A welded machine beam has a hollow girder under it, and the girder's front end is cut off at 45 degrees. Please close that end. The cover should keep dirt and fingers out and hold the thin walls in shape.

The girder is a 200 mm wide, 150 mm high tube with 5 mm walls and 10 mm outside corners. Its sloping mouth therefore measures 200 x 212 mm. The upper edge of the mouth touches the underside of another tube, so the welder needs more room there than elsewhere. The cover carries no load of its own. It is painted with the beam and works in a dry hall. One per machine, 150 a year.

A flat plate laid on the sloping mouth is enough: 198 x 205 mm, laser-cut from 5 mm S235. The thickness matches the tube's walls, so both sides of the weld heat alike.

It is 1 mm narrower than the girder on each side, which leaves a small step for the weld. Along the slope it is 7 mm shorter than the mouth. Set 2 mm below the middle, it leaves about 5.6 mm at the top, where the other tube is in the way, and 1.6 mm at the bottom. The plate still covers the opening: cut at 45 degrees, the 5 mm walls at top and bottom are 7.1 mm wide along the slope, so it laps the upper one by 1.5 mm.

Its corners have a 10 mm radius, like the tube's.

The part in FreeCAD (millimetres):

```python
"""Girder nose."""

import FreeCAD as App
import Part
from FreeCAD import Vector

NOSE = (198, 205, 5)


def block(size, radius=0, z=0):
    """Stands centred on the given height, with its upright corners rounded."""
    box = Part.makeBox(*size, Vector(-size[0] / 2, -size[1] / 2, z))
    if not radius:
        return box
    uprights = [e for e in box.Edges if e.BoundBox.ZLength > size[2] / 2]
    return box.makeFillet(radius, uprights)


def make_girder_nose():
    return block(NOSE, 10)


result = make_girder_nose()
Part.show(result)
```
